Inside each insulating tube of a 10 kV breaker, a bracket joins a flexible connector to the lower terminal and guides the moving rod. Origin: the rod's axis, at the lower end of the guide bush's seat.

- Tube bore 133 mm; the bracket enters from below.
- It hangs from four M8 inserts at (±48, ±28), whose faces are 67 up.
- Terminal: a flat copper face at y = -54, 76 across, centred 29 up. Its two M8 screws are at x = 20, 49 up, and x = -20, 9 up.
- Guide bush: 35 mm seat, 10 long, on the axis
- Connector end: 40 × 18, lying flat 10 up, with M6 screws at (±12, 29)
- The interrupter's stem and clamp move above the bush, so that space stays open toward +y.
- Current: 630 A continuous, 20 kA for 3 s
- 3,000 a year

A shelf, an upright pad and a forked flange in one conducting piece suit a casting, and 3,000 a year carries a die. I choose A356, gravity die-cast and aged. The shelf lies under the fork's opening, so the die draws straight along the rod's axis with 2° of draft.

Joint faces carry 1 mm of stock and are milled; on the terminal's face the draft brings it to 3.5 mm at the top. The 8 mm flange has spot faces under its four screws. The pad is about 16 mm thick, enough for M8 threads in aluminium.

The shelf is 10 mm thick. If it were plain and 53 mm wide, the 35 mm bush seat would leave 183 mm² for the current. That is 3.4 A/mm² at 630 A, but 109 A/mm² at 20 kA, or at least 550 K in 3 s without heat loss. So the shelf is 68 mm wide, with a rib 9 wide and 15 high along each edge. That gives about 590 mm² beside the bush, so 34 A/mm² and some 53 K by the same sum.

The ribs stay 8 mm under the clamp. They end 24 mm behind the axis, because the connector's screws come in from the side just behind them. Round their ends the current has about 540 mm², so 37 A/mm² and some 63 K. Hot metal resists about a third more, which makes that some 84 K: from 90 °C in service the shelf ends near 175 °C, under the usual limit of 200 °C for aluminium conductors. Beside the bush the same sum ends near 160 °C. Acetal melts at about 165 °C, so the guide bush has to be PEEK. With that bush the short-time duty is met on paper.

The part in build123d (millimetres):

```python
"""Lower bracket. A shelf that guides the rod, the terminal's pad, and a forked flange under the columns."""

from math import cos, radians, sin
from build123d import *

UP = (Align.CENTER, Align.CENTER, Align.MIN)
CUT = Mode.SUBTRACT
ORIGIN = Vector(0, 0)


def polar(r, angle, centre=ORIGIN):
    return centre + Vector(r * cos(radians(angle)), r * sin(radians(angle)))


BORE_R = 67
TERMINALS = (167, 167 + 275)
TERMINAL_Y = 104
TERMINAL_L = 50
TERMINAL_CIRCLE = 57
PAD_Y, PAD_T = TERMINAL_Y - TERMINAL_L, 16  # the terminal's joint face, and the pad's thickness
COLUMNS = [(x, y) for x in (-48, 48) for y in (-28, 28)]  # ribs in the bore, whose inserts carry the bracket
COLUMN_Z = (205, 420)
LOWER_FLANGE = 8
PAD_HALF = 34
FORK_HALF = 32
CAST_DRAFT = 2
CAST_RADIUS = 2
FLANGE_HOLE, FLANGE_SPOT = 8.4, 15
SHELF_Z, SHELF_T, SHELF_SEAT, ROD_BUSH_D = 138, 10, -21, 35  # the lower bracket's floor
SHELF_HALF, SHELF_RIB_W, SHELF_RIB_H, SHELF_RIB_END = 34, 9, 15, 24  # its ribs carry the short-time current past the bush, and end before the connector's screws
SEAT_HALF, SEAT_CUTTER_R = 24, 8  # milled between the ribs: the bush's circlip is 47 across as it goes on
BRAID_SCREWS = [(-12, 29), (12, 29)]


def shape(*corners):
    """A closed outline through corners (x, y) or (x, y, radius)."""
    points = [tuple(c)[:2] for c in corners]
    area = sum(a[0] * b[1] - b[0] * a[1] for a, b in zip(points, points[1:] + points[:1]))
    with BuildSketch(mode=Mode.PRIVATE) as outline:
        Polygon(*(points if area > 0 else points[::-1]), align=None)
        for x, y, radius in [c for c in map(tuple, corners) if len(c) == 3 and c[2]]:
            fillet(outline.vertices().sort_by_distance((x, y, 0))[0], radius)
    return outline.sketch


def oblong(x0, x1, y0, y1, radius=0):
    return shape((x0, y0, radius), (x1, y0, radius), (x1, y1, radius), (x0, y1, radius))


def facing(point, way):
    """A place whose z points the given way."""
    return Location(Plane(origin=point, z_dir=way))


def drill(d, depth, way, *mouths):
    """Holes in the part at hand, from each mouth along way."""
    with Locations(*[facing(mouth, way) for mouth in mouths]):
        Cylinder(d / 2, depth, align=UP, mode=CUT)


def block(x0, x1, y0, y1, z0, z1, radius=0, mode=Mode.ADD):
    extrude(Plane.XY.offset(z0) * oblong(x0, x1, y0, y1, radius), z1 - z0, dir=(0, 0, 1), mode=mode)


Y = Vector(0, 1, 0)
Z = Vector(0, 0, 1)


def both_sides(*corners):
    """An outline that is symmetric about x = 0, from its right half."""
    return shape(*corners, *[(-c[0], *c[1:]) for c in corners[::-1]])


TERMINAL_SCREWS = [polar(TERMINAL_CIRCLE / 2, a) for a in (45, 225)]


def bracket_flange():
    """The bracket's outline where it lies on the columns, before the fork is cut."""
    with BuildSketch(mode=Mode.PRIVATE) as flange:
        Circle(BORE_R - 1.3)
        add(oblong(-BORE_R, BORE_R, -PAD_Y - 3, 42), mode=Mode.INTERSECT)
    return flange.sketch


LOWER_CENTRE, LOWER_H = TERMINALS[0] - SHELF_Z, COLUMN_Z[0] - SHELF_Z
CAST_STOCK = 1  # on the faces that are milled; the draft adds to it on the terminal's face
PAD_BACK = PAD_T - PAD_Y + CAST_STOCK
FORK_OPENING = oblong(-FORK_HALF - 5, FORK_HALF + 5, PAD_T - PAD_Y - 1, 70, 4)


def ribbed_shelf():
    """The die's lower half shapes its sides, which stay within the pad's where they meet; the upper half shapes the rest of its ribs."""
    top = Plane.XY.offset(SHELF_T + SHELF_RIB_H)
    with BuildPart() as shelf:
        extrude(top * both_sides((28, 4 - PAD_Y), (SHELF_HALF, -24), (SHELF_HALF, 38, 6)), -SHELF_T - SHELF_RIB_H - CAST_STOCK, taper=CAST_DRAFT)
        for half, start in ((SHELF_HALF - SHELF_RIB_W, -70), (50, SHELF_RIB_END)):  # between the ribs, and behind them
            extrude(top * oblong(-half, half, start, 70), CAST_STOCK - SHELF_RIB_H, taper=CAST_DRAFT, mode=CUT)
    return shelf.part


def lower_casting():
    """The shelf lies under the flange's fork, so that the die draws along z."""
    top = Plane.XY.offset(LOWER_H + CAST_STOCK)
    with BuildPart() as casting:
        extrude(top * bracket_flange(), -LOWER_FLANGE - 2 * CAST_STOCK, taper=CAST_DRAFT)
        extrude(top * oblong(-PAD_HALF, PAD_HALF, -PAD_Y - 3.5, -20, 5), SHELF_T - LOWER_H, taper=CAST_DRAFT)
        extrude(top * FORK_OPENING, SHELF_T - LOWER_H, taper=CAST_DRAFT, mode=CUT)
        extrude(casting.faces().sort_by(Axis.Z)[0], SHELF_T + 2 * CAST_STOCK, taper=CAST_DRAFT)
        add(ribbed_shelf())
        fillet(casting.edges().sort_by_distance((0, PAD_BACK, SHELF_T))[0], CAST_RADIUS)
    return casting.part


def pad_face(centre):
    """Mills and taps the face that the terminal is screwed to."""
    block(-BORE_R, BORE_R, -BORE_R, -PAD_Y, -20, 80, mode=CUT)
    drill(8, PAD_T + 2, Y, *[(p.X, -PAD_Y, centre + p.Y) for p in TERMINAL_SCREWS])


with BuildPart() as bracket:
    add(lower_casting())
    pad_face(LOWER_CENTRE)
    block(-BORE_R, BORE_R, -BORE_R, BORE_R, 0, LOWER_H, mode=Mode.INTERSECT)
    block(-SEAT_HALF, SEAT_HALF, SHELF_SEAT, BORE_R, SHELF_T, SHELF_T + CAST_STOCK, SEAT_CUTTER_R, mode=CUT)  # seat of the bush and the braid
    with Locations(*[facing((x, y, LOWER_H - LOWER_FLANGE - CAST_STOCK), -Z) for x, y in COLUMNS]):
        CounterBoreHole(FLANGE_HOLE / 2, FLANGE_SPOT / 2, CAST_STOCK)
    drill(ROD_BUSH_D, SHELF_T, Z, ORIGIN)
    drill(6, SHELF_T, Z, *BRAID_SCREWS)

result = bracket.part
```
